Three of these rings alternate with two O-rings, 15.5 x 3 mm, round a valve's 15.9 mm stem, and keep each O-ring in a room of its own. The stack lies in a 21 mm nylon bore, 16.2 mm long between the faces of an end cap and a guide bush, which do all the guiding; the stem slides 39 mm, with raw water at up to 10 bar and 65 °C on one side. A year's valves take 15,000.

The spacer must fill the bore without touching the stem hard, since the bearings guide it. Its bore is 16.2 mm and its outside 20.7 mm, which leaves 0.15 mm a side at both.

At 3 mm thick, three spacers take 9 mm of the 16.2 mm and leave 3.6 mm for each O-ring. The 3 mm cord, pressed into a radial gap of 2.55 mm, widens and needs that room.

Acetal slides well on steel and takes up little water, and at 15,000 a year the ring is moulded. A small flat, 9.9 mm from the centre, takes the gate. The stub left there stays clear of the 21 mm bore, so the spacer drops in without trimming.

CAD program (CadQuery, mm):

```python
"""Seal spacer. A flat on its rim keeps the gate's stub clear of the bore."""

import cadquery as cq

PLAY = 0.1
GUIDE_D = 16
STACK_D = 21
SPACER_T = 3
GATE_FLAT = 0.6


def washer(bore, outside, thickness):
    return cq.Workplane("XY").circle(outside / 2).circle(bore / 2).extrude(thickness)


beyond_flat = (
    cq.Workplane("YZ", origin=(STACK_D / 2 - GATE_FLAT, 0, 0))
    .rect(2 * STACK_D, 2 * STACK_D)
    .extrude(STACK_D)
)

spacer = washer(GUIDE_D + 2 * PLAY, STACK_D - 3 * PLAY, SPACER_T).cut(beyond_flat)

result = spacer
```
